Metal must not touch the drum. We need a soft cover for the ends of the three arms that hold a snare drum by its lower hoop: 60,000 a year.

The arm's end is a flat steel bar, 15 × 3.42 mm, chrome-plated. It turns up at a right angle with an inside radius of 3.5 mm, and stands 34.5 mm above the bar's centre line. The bar begins to twist 46 mm inward of the upturn's mid-plane.

The hoop, 345 to 370 mm across, is first laid on the flat part. Then the arms close until the upturned part presses on it with 90 N; a knock can add 100 N downward. The cover must go on by hand, stay on without glue, keep its grip under vibration, and leave no mark.

Rubber protects the hoop, and squeezed against it keeps some grip while the drum vibrates. I use black EPDM, moulded over a bent core and stripped off it.

The cover is L-shaped, 21.5 mm wide, and closed over the top of the upturn. It runs 43.5 mm inward from the upturn's mid-plane, so it ends before the twist.

A slot that was tight all over would be hard to pull round the bend. So it is 0.4 mm tight only at the bar's edges and at a 4 mm lip at the inner end. Between these it is eased, leaving 2.5 mm of rubber on the flat faces. Once on, the bar's own bend keeps it from sliding off.

Three ribs, 27 mm long and 1 mm proud, run along the flat part. The hoop rests on them when the drum is laid in, while the arms close. Outer edges are rounded.

The model, in CadQuery:

```python
"""Tip."""

import cadquery as cq

BAR_T = 3.42
ARM_W = 15
ARM_UPTURN, ARM_BEND_R = 34.5, 5.2
STRETCH = 0.4
TIP_W, TIP_T, TIP_L, TIP_H, TIP_TAPER, TIP_CROWN = 21.5, 10, 43.5, 37, 1.5, 6.5
TIP_WALL, TIP_LIP = 2.5, 4
RIB_D, RIB_L, RIB_PITCH, RIB_AT = 2.4, 27, 5.5, 23.5


def rounded(width, *corners):
    """A block, width across y, through the corners (x, z) or (x, z, radius)."""
    block = (
        cq.Workplane("XZ")
        .polyline([corner[:2] for corner in corners])
        .close()
        .extrude(width / 2, both=True)
    )
    for x, z, radius in (corner for corner in corners if len(corner) == 3):
        block = block.edges(cq.selectors.NearestToPointSelector((x, 0, z))).fillet(radius)
    return block


def upturn(length, width, thickness):
    """The end of an arm: a flat bar that runs along x to the origin and turns up there."""
    path = (
        cq.Workplane("XZ")
        .moveTo(-length, 0)
        .lineTo(-ARM_BEND_R, 0)
        .tangentArcPoint((0, ARM_BEND_R), relative=False)
        .lineTo(0, ARM_UPTURN)
    )
    return cq.Workplane("YZ", origin=(-length, 0, 0)).rect(width, thickness).sweep(path)


t, slack = TIP_T / 2, TIP_T / 2 - TIP_WALL
tip = rounded(TIP_W, (-TIP_L, -t), (t, -t, 3), (t, TIP_H), (-t, TIP_H), (-t - TIP_TAPER, t, 3.5), (-TIP_L, t))
tip = tip.edges("|X").edges(">Z").fillet(TIP_CROWN)
tip = tip.edges("|X").filter(lambda e: e.Center().z < TIP_T).fillet(1.5)

# The hoop rests on three ribs
ribs = (
    cq.Workplane("YZ", origin=(-RIB_AT - RIB_L / 2, 0, t - 0.2))
    .rarray(RIB_PITCH, 1, 3, 1)
    .circle(RIB_D / 2)
    .extrude(RIB_L)
    .edges("%CIRCLE")
    .fillet(0.8)
)
tip = tip.union(ribs)

# It grips the arm by its lip and edges; the rest is eased to slip round the bend
tip = tip.cut(upturn(TIP_L, ARM_W - STRETCH, BAR_T - STRETCH))
tip = tip.cut(
    rounded(ARM_W - 2, (TIP_LIP - TIP_L, -slack), (slack, -slack, ARM_BEND_R), (slack, ARM_UPTURN),
            (-slack, ARM_UPTURN), (-slack - TIP_TAPER, slack, ARM_BEND_R), (TIP_LIP - TIP_L, slack))
)

result = tip
```
